Above the RF output of a generator, a 25 x 9 mm label must be readable from behind the rack, on a holder clamped between the type N socket and the rear panel. In mm from the socket's axis on the panel's outer face, the socket has a 25.4 square flange with M3 screws on an 18.2 square, and the 14 mm bore of a 50 ohm air line behind the panel must run on through the holder, which also passes the return current of 3.9 A rms. The plug's 21 mm nut starts 10 out from the flange's seat and is turned by hand, two 5.6 mm screw heads sit 20 to each side and 13 up, and the case's top edge is 26 up; yearly need, 300.

Because the holder lies in the RF path, its centre hole is 14 mm, the same as the line's bore, so the line has no step there. I laser cut and fold it from 1.5 mm DC01 steel with yellow zinc plating, which conducts where the socket and panel press on it. The socket's own four screws hold it through 3.4 mm holes.

From the flange the plate rises to 25.5 mm above the axis, just under the case's edge. It then turns outward and down again, and the last lip faces the reader. That lip is 26 mm wide with 9.5 mm of flat height, enough for the label.

The lip ends 13 mm above the axis, 2.5 mm clear of the plug's nut. Its face is 12 mm out from the panel and the nut starts at 11.5 mm, so fingers can still grip the nut. The 26 mm width also leaves 4 mm to each screw head.

The part in OpenSCAD (millimetres):

```openscad
// Jack tag.

$fn = 96;

SHEET = 1.5;
CLEAR_M3 = 3.4;
JACK_SCREWS = [for (x = [-9.1, 9.1], y = [-9.1, 9.1]) [x, y]];  // type N flange, 25.4 square
TAG_W = 26;
TAG_BELOW = 15;
TAG_ABOVE = 25.5;
TAG_OUT = 12;
TAG_LIP = 12.5;
LINE_BORE = 14;
eps = 0.01;

module holes(d, span, points = [[0, 0]]) {
    for (p = points)
        translate([p[0], p[1], span[0] - eps])
            cylinder(d = d, h = span[1] - span[0] + 2 * eps);
}

// Section of a square bend and its leg. Origin: the outer corner, as if sharp;
// the flat runs in along +x and the leg goes up along +y.
module flange(height, t) {
    intersection() {
        translate([-2 * t, 2 * t])
            difference() {
                circle(2 * t);
                circle(t);
            }
        translate([-2 * t, 0])
            square(2 * t);
    }
    translate([-t, 2 * t])
        square([t, height - 2 * t]);
}

module section() {
    translate([-TAG_BELOW, 0])
        square([TAG_BELOW + TAG_ABOVE - 2 * SHEET, SHEET]);
    translate([TAG_ABOVE, 0])
        flange(TAG_OUT - 2 * SHEET, SHEET);
    translate([TAG_ABOVE, TAG_OUT])
        rotate(90)
            flange(TAG_LIP, SHEET);
}

module tag() {
    difference() {
        rotate([90, 0, 90])
            linear_extrude(TAG_W, center = true)
                section();
        holes(LINE_BORE, [0, SHEET]);
        holes(CLEAR_M3, [0, SHEET], JACK_SCREWS);
    }
}

tag();
```
